- Gives the centre screw of a plastic shoulder cover something to hold, where a motor's encoder and a cable loop leave no metal behind it.
- Datum: shoulder axis on the casting's rim; height outward.
- Screw: M4, on the axis, tightened to 0.2 N m. The cover's boss can be made to any length.
- Support: two M3 threads, 60 in front of the axis and 9° to each side, with spacers 8 across and 8 high on them.
- Encoder: 50 across, ends at height 3 and turns with the arm. Cables loop round it, so everything below height 8 must stay free.
- Inside of the cover: height 16.7.
- 400 a year.

Metal is within reach on one side only, so the bridge is a flat tongue: two screw eyes in front, and a single eye over the axis. Its edge wraps the two M3 holes with a radius of 5 and the M4 thread with 7, joined by straight lines. It is therefore widest at its root, where bending would be greatest.

The force of the centre screw, about 0.2 / (0.2 x 0.004) = 250 N, hardly matters for its strength: the cover's boss presses on the same spot that the screw pulls, and the two cancel.

I cut it by laser from 3 mm DC01, which gives the M4 thread four turns, and plate it with zinc. A flat piece on spacers needs no bending tool. It lies between heights 8 and 11, so it clears the encoder by 5 and leaves 5.7 under the cover.

The part in CadQuery (millimetres):

```python
"""Cover bridge. Reaches over the cable loop to take the near cover's centre screw.

The shoulder axis stands at x = -35, y = 375, and the front is toward -x. z = 0 is the underside, at height 8; z points outward.
"""

import math
import cadquery as cq

J2_X, J2_Z = -35, 375
CLEAR = {3: 3.4, 4: 4.5, 5: 5.5, 6: 6.6, 8: 9, 10: 11}


def polar(r, angle, x=0, y=0):
    return x + r * math.cos(math.radians(angle)), y + r * math.sin(math.radians(angle))


def outline(circles):
    """A closed outline of arcs on circles (x, y, r), taken counter-clockwise, and the tangents between them."""
    normals = []
    for (x0, y0, r0), (x1, y1, r1) in zip(circles, circles[1:] + circles[:1]):
        turn = math.atan2(y1 - y0, x1 - x0) - math.acos((r0 - r1) / math.hypot(x1 - x0, y1 - y0))
        normals.append(math.degrees(turn))
    arcs = []
    for (x, y, r), start, end in zip(circles, normals[-1:] + normals, normals):
        middle = start + (end - start) % 360 / 2
        arcs.append([polar(r, angle, x, y) for angle in (start, middle, end)])
    start, middle, end = arcs[0]
    profile = cq.Workplane("XY").moveTo(*start).threePointArc(middle, end)
    for start, middle, end in arcs[1:]:
        profile = profile.lineTo(*start).threePointArc(middle, end)
    return profile.close()


BRIDGE_SCREWS = [polar(60, 180 + s * 9, J2_X, J2_Z) for s in (-1, 1)]
BRIDGE_T = 3
COVER_THREAD = 4

circles = [(J2_X, J2_Z, 7), *[(x, z, 5) for x, z in BRIDGE_SCREWS]]

result = (
    outline(circles)
    .pushPoints(BRIDGE_SCREWS)
    .circle(CLEAR[3] / 2)
    .pushPoints([(J2_X, J2_Z)])
    .circle(COVER_THREAD / 2)
    .extrude(BRIDGE_T)
)
```
